- Pivot for a loose steel stop that limits how far a robot turns on its base. The stop must swing freely by 70° each way and must not lift off.
- Datum: the flat seat on the base under the stop, heights upward.
- Base: a bore of 40, 45 deep, with a flat floor; an M16 thread goes on 32 deeper on the same axis.
- Stop: 34 thick, with an eye of 40.3.
- The robot's turning rim passes 55 above the seat. Everything here, fixings included, stays below it.
- In a rare overrun the stop pulls on the pivot with about 160 kN across its axis, at mid-thickness, and tries to tip.
- Dust and splashes, 0 to 45 °C.
- One per robot, 1,000 a year.

One M16 screw alone would see the 160 kN in shear, so a thick bush carries it and the screw only holds the bush down. It is turned from 42CrMo4 and blackened.

The body is 39.96 mm across: a close fit in the base, and 0.34 mm loose in the eye so that the stop swings. Its section round the 17.5 mm hole is 1,014 mm², so the shear is 160,000 / 1,014 = 158 MPa. Bending at the seat adds 160 kN × 17 mm / 6,030 mm³ = 451 MPa, which calls for a heat-treatable alloy steel.

The bush stands on the bore's floor, and its 54 mm head begins 35 mm above the seat. That leaves the stop 1 mm of play, however tight the screw is.

The screw's 16 mm head is sunk 6 mm and ends at 52 mm. On top of the bush it would reach 58 mm, past the 55 allowed. How the head bears the tipping is still to be tested.

The model, in CadQuery:

```python
"""Stop bush."""

import cadquery as cq

CLEAR = {3: 3.2, 4: 4.5, 5: 5.5, 6: 6.6, 8: 9, 10: 11, 12: 13.5, 16: 17.5}
LEAD_IN = 0.5
SLIP = 0.04
STOP_THICK = 34
START = -45

smallest = cq.selectors.RadiusNthSelector(0)
largest = cq.selectors.RadiusNthSelector(-1)

# shank, head and counterbored hole
piece = (
    cq.Workplane("XY", origin=(0, 0, START))
    .circle((40 - SLIP) / 2)
    .extrude(STOP_THICK + 1 - START)
    .faces(">Z")
    .workplane()
    .circle(54 / 2)
    .extrude(7)
    .faces(">Z")
    .workplane()
    .cboreHole(CLEAR[16], 26, 6)
)

# edges that stand out are chamfered
piece = piece.edges("%CIRCLE").edges(smallest).chamfer(LEAD_IN)  # both ends of the bore
piece = piece.edges("%CIRCLE").edges(largest).chamfer(LEAD_IN)  # both rims of the head
piece = piece.faces(">Z").edges(smallest).chamfer(LEAD_IN)  # mouth of the counterbore
piece = piece.faces("<Z").edges(largest).chamfer(LEAD_IN)  # foot of the shank

result = piece
```
